This part closes the low front of a driverless truck and backs its bumper. Datum: x forward from the fork heel, y from the centre plane, z from the floor.

- Side plates, outer faces at y ±395, end at x 248 below z 232.
- Two decks, z 213 to 232, will be cut to fit inside it.
- A bumper rail is welded under its lower edge at z 62. The rubber's back is at x 525 and y ±430.
- Casters sweep 100 mm radius about (394, ±278).
- A safety scanner, 60 mm square, z 108 to 208, stands at (498, ±405) on each front corner and sees outward below z 156. It is fitted from outside.

If the bumper meets a wall, the drive can push with 2.5 kN. We build 300 trucks a year, so one piece each.

A single strip of 7.94 mm S235, laser-cut and folded four times, gives both flanks, the front and the corners without corner welds. It is 170 mm high, from z 62 to the deck's top at 232. The inside bend radius is 18 mm.

The front is flat over the middle 490 mm and then turns back 10° toward each corner. The casters still clear the inside by about 7 mm.

Each corner has a window from z 104 to 208 that runs 44 mm past the bend on both sides, so the scanner can sit in the corner. The strip left below it is 42 mm high and about 124 mm long. With 2.5 kN in its middle it sees 2520 × 124 / 8 over 441 mm³, or 89 MPa, without counting the rail. The 24 mm left above is backed by the deck.

CAD program (CadQuery, mm):

```python
"""Skirt."""

import math
import cadquery as cq

T8 = 7.94
T19 = 19.05
HALF_WIDTH = 395
SKIRT_BACK, SKIRT_FRONT, SKIRT_FACE, SKIRT_FACET, SKIRT_BEND, SKIRT_LOW = 251, 516, 245, 10, 18, 62
FACE_HOLE, FACE_HOLE_Y, FACE_HOLE_Z, FLANK_HOLE, FLANK_HOLE_X = 11, 95, 158, 9, 296
DECK_TOP = 232
DECK_Z = DECK_TOP - T19
FLANK_HOLE_Z = DECK_Z - 8
SCANNER_LOW = 108
SCANNER_TOP = 208
SCANNER_WINDOW = 44
SIDES = (-1, 1)


def sin(a):
    return math.sin(math.radians(a))


def cos(a):
    return math.cos(math.radians(a))


def tan(a):
    return math.tan(math.radians(a))


def about_v(half):
    """An outline and its mirror image in v."""
    return [*half, *[(u, -v) for u, v in reversed(half)]]


SKIRT_CORNER = SKIRT_FRONT - (HALF_WIDTH - SKIRT_FACE) * tan(SKIRT_FACET)
CORNER_TURN, CORNER_RADIUS = (90 - SKIRT_FACET) / 2, SKIRT_BEND + T8


def block(inset, r):
    """The full block within the skirt's outer skin, its sides and front moved in by inset, its bends of radius r."""
    half = [
        (SKIRT_BACK, -HALF_WIDTH + inset),
        (SKIRT_CORNER - inset * tan(CORNER_TURN), -HALF_WIDTH + inset),
        (SKIRT_FRONT - inset, -SKIRT_FACE + inset * tan(SKIRT_FACET / 2)),
    ]
    return (
        cq.Workplane("XY", origin=(0, 0, SKIRT_LOW))
        .polyline(about_v(half))
        .close()
        .extrude(DECK_TOP - SKIRT_LOW)
        .edges("|Z and (not <X)")
        .fillet(r)
    )


def corner(side, z):
    """Plane at height z at the centre of a skirt corner; x points out along its bisector."""
    centre = (SKIRT_CORNER - CORNER_RADIUS * tan(CORNER_TURN), side * (HALF_WIDTH - CORNER_RADIUS), z)
    return cq.Plane(origin=centre, xDir=(sin(CORNER_TURN), side * cos(CORNER_TURN), 0), normal=(0, 0, 1))


def beside_corner(along, out=0):
    """In corner coordinates: a point so far along the skirt from the end of the bend, and so far out from it."""
    r = CORNER_RADIUS + out
    return r * cos(CORNER_TURN) - along * sin(CORNER_TURN), r * sin(CORNER_TURN) + along * cos(CORNER_TURN)


skirt = block(0, CORNER_RADIUS).cut(block(T8, SKIRT_BEND))

window = about_v([(40, 10), beside_corner(SCANNER_WINDOW, 5), beside_corner(SCANNER_WINDOW, -15)])
for s in SIDES:
    skirt = skirt.cut(
        cq.Workplane(corner(s, SCANNER_LOW - 4))
        .polyline(window)
        .close()
        .extrude(SCANNER_TOP - SCANNER_LOW + 4)
    )

face_holes = (
    cq.Workplane("YZ", origin=(SKIRT_FRONT, 0, 0))
    .pushPoints([(s * FACE_HOLE_Y, FACE_HOLE_Z) for s in SIDES])
    .circle(FACE_HOLE / 2)
    .extrude(-T8)
)
flank_holes = (
    cq.Workplane("XZ")
    .center(FLANK_HOLE_X, FLANK_HOLE_Z)
    .circle(FLANK_HOLE / 2)
    .extrude(HALF_WIDTH, both=True)
)

result = skirt.cut(face_holes).cut(flank_holes)
```
